A small brushed motor needs its first gear. The shaft is 2 mm across, ends 9.4 mm from the motor's face, and has a flat over its last 5 mm that leaves 1.6 mm of thickness.

The pinion drives a nylon crown gear of 24 teeth, module 0.5, whose axis crosses the shaft's line 14.2 mm from the motor's face. The crown's teeth lie 5.8 to 6.95 mm from that axis. Their crests pass 2.0 mm from the shaft's line and the disc behind them 3.1 mm. A boss on the crown's axis, 4.6 mm across, limits the length. The ratio is 24:9, the speed up to 9,600 rpm and the stall torque 0.0017 N m. It must go on by hand, to a repeatable depth. 16,000 a year.

Nine teeth of module 0.5 follow from the ratio. That is few, so I shift the profile by +0.3 to thicken the roots. The tips then measure 5.8 mm across and clear the crown's disc by 0.2 mm; the roots clear its crests by about 0.2 mm.

The shaft's flat carries the torque through a D-shaped bore, so the press can be light: 1.98 mm on a 2 mm shaft. A tighter fit would strain the wall, which is only 0.8 mm under the roots. The bore is blind and 4.1 mm deep, so the shaft's end sets the position without a gauge.

With a length of 5 mm the teeth lie 5.3 to 10.3 mm from the motor's face, and the crown's teeth fall well inside that. Acetal runs quietly against nylon. It is moulded through a pin gate in the middle of the closed end, which leaves no weld line in the ring of teeth.

CAD program (build123d, mm):

```python
"""Motor pinion. The flat carries the torque, so the press is light; the shaft's end stops on the bore's floor.
z = 0 is the open end, 5.3 mm from the motor's face; +z points away from the motor."""

import math
from build123d import *

PIN_D = 2
LEAD_IN = 0.3
ROTOR_FLAT = 1.6
MODULE, PRESSURE_ANGLE, BACKLASH = 0.5, 20, 0.1
PINION = 9
SHIFT = 0.3
PINION_L, PINION_BORE, PINION_DEPTH = 5, 1.98, 4.1
sin, cos, tan = (lambda a, f=f: f(math.radians(a)) for f in (math.sin, math.cos, math.tan))


def turned(point, angle):
    return (point[0] * cos(angle) - point[1] * sin(angle), point[0] * sin(angle) + point[1] * cos(angle))


def turning(outline):
    """A solid of revolution about z from (radius, height) corners."""
    with BuildPart() as part:
        with BuildSketch(Plane.XZ):
            Polygon(*outline, align=None)
        revolve(axis=Axis.Z)
    return part.part


def spur(teeth, shift):
    """Involute teeth; the first points along x."""
    pitch_r = MODULE * teeth / 2
    base, tip, root = pitch_r * cos(PRESSURE_ANGLE), pitch_r + MODULE * (1 + shift), pitch_r - MODULE * (1.25 - shift)
    involute = lambda r: math.sqrt((r / base) ** 2 - 1) - math.acos(base / r)
    half = lambda r: math.degrees((math.pi / 2 + 2 * shift * tan(PRESSURE_ANGLE)) / teeth - BACKLASH / (4 * pitch_r) + involute(pitch_r) - involute(max(r, base)))
    with BuildSketch() as sketch:
        with BuildLine():
            for k in range(teeth):
                at = lambda r, side, k=k: turned((r, 0), k * 360 / teeth + side * half(r))
                middle = (max(root, base) + tip) / 2
                ThreePointArc(at(root, -1), at(middle, -1), at(tip, -1))
                Line(at(tip, -1), at(tip, 1))
                ThreePointArc(at(tip, 1), at(middle, 1), at(root, 1))
                Line(at(root, 1), at(root, -1, k + 1))
        make_face()
    return sketch.sketch


def d_cut(diameter):
    """The section of the motor shaft's end, with its flat toward +x."""
    with BuildSketch() as sketch:
        Circle(diameter / 2)
        with Locations((ROTOR_FLAT - PIN_D / 2, 0)):
            Rectangle(diameter, diameter, align=(Align.MIN, Align.CENTER), mode=Mode.SUBTRACT)
    return sketch.sketch


with BuildPart() as pinion:
    extrude(spur(PINION, SHIFT), amount=PINION_L)
    extrude(d_cut(PINION_BORE), amount=PINION_DEPTH, mode=Mode.SUBTRACT)
    add(turning([(0, 0), (PINION_BORE / 2 + LEAD_IN, 0), (0, PINION_BORE / 2 + LEAD_IN)]), mode=Mode.SUBTRACT)

result = pinion.part
```
